Fourteen lines leave the top of a fixed 50 mm tube in the middle of a robot's turning base, and this piece closes the gap between the turning turret and the lines. Heights are from the floor of its seat, the upper 8 mm of a 68 mm bore in the turret. That floor is the face of a shaft seal, 50 x 68 x 8 mm, which fills the bore below and runs on the tube. The tube ends at 14 mm and turns up to 170° either way relative to the turret. At 81 mm a clip on the turret, 45 mm inside and 15 mm wide, has to hold the piece round a 15 mm long slit rubber insert, 43 mm across before it is squeezed. A motor's flat side stands 35 mm from the axis, above the seat. Grease and oil mist are present, and nothing else may rub on the tube. The yearly need is 400.

Seat and clip both belong to the turret, so the boot does not twist; it only has to seal, and to give a little at assembly. NBR withstands the grease and oil, and can be squeezed at both ends.

The foot is 69 mm across, pressed into the 68 mm bore, with a small lead-in below. It is 5.5 mm thick, so that it grips. Above it the wall is 2 mm.

The barrel is 62 mm outside and 58 mm inside. That leaves 4 mm to the motor and 4 mm round the tube. A cone then narrows it to a neck of 45 mm outside and 41 mm inside. The clip squeezes neck and insert together, and the neck runs on to 90.5 mm, 2 mm past the insert.

The inside never widens upward, so one rigid core draws out through the foot. Two mould halves form the outside, a simple compression tool for a small run.

The model, in CadQuery:

```python
"""Cable boot."""

import cadquery as cq

J1_TUBE_SEAL = (50, 68, 8)
BOOT_FOOT, BOOT_WALL, BOOT_D, BOOT_CONE = 8, 2, 62, (20, 50)  # the boot over the tube's mouth; its cone runs between these heights over its sole
PAD_Z = 345
TURRET_STUD = (21, 15)
TURRET_BRACKET_Z = 403
TURRET_GRIP_Z = TURRET_BRACKET_Z + TURRET_STUD[1]
CLAMP_INSIDE = 45
INSERT_LONG = 15
BOOT_NECK = CLAMP_INSIDE - 2 * BOOT_WALL


def boot_sides():
    """The boot's outside and inside, as (radius, height) from its sole. The foot is pressed into the turret, and the clip draws the neck onto the insert."""
    foot, neck = (J1_TUBE_SEAL[1] + 1) / 2, CLAMP_INSIDE / 2
    top, (low, high) = TURRET_GRIP_Z + INSERT_LONG / 2 + 2 - PAD_Z + BOOT_FOOT, BOOT_CONE
    return ([(foot - 1, 0), (foot, 1.5), (foot, BOOT_FOOT), (BOOT_D / 2, BOOT_FOOT + 3), (BOOT_D / 2, low), (neck, high), (neck, top)],
            [(BOOT_D / 2 - BOOT_WALL, 0), (BOOT_D / 2 - BOOT_WALL, low - 0.3), (BOOT_NECK / 2, high - 0.3), (BOOT_NECK / 2, top)])


outside, inside = boot_sides()
boot = (
    cq.Workplane("XZ")
    .polyline([*outside, *inside[::-1]])
    .close()
    .revolve(360, (0, 0, 0), (0, 1, 0))
)

result = boot
```
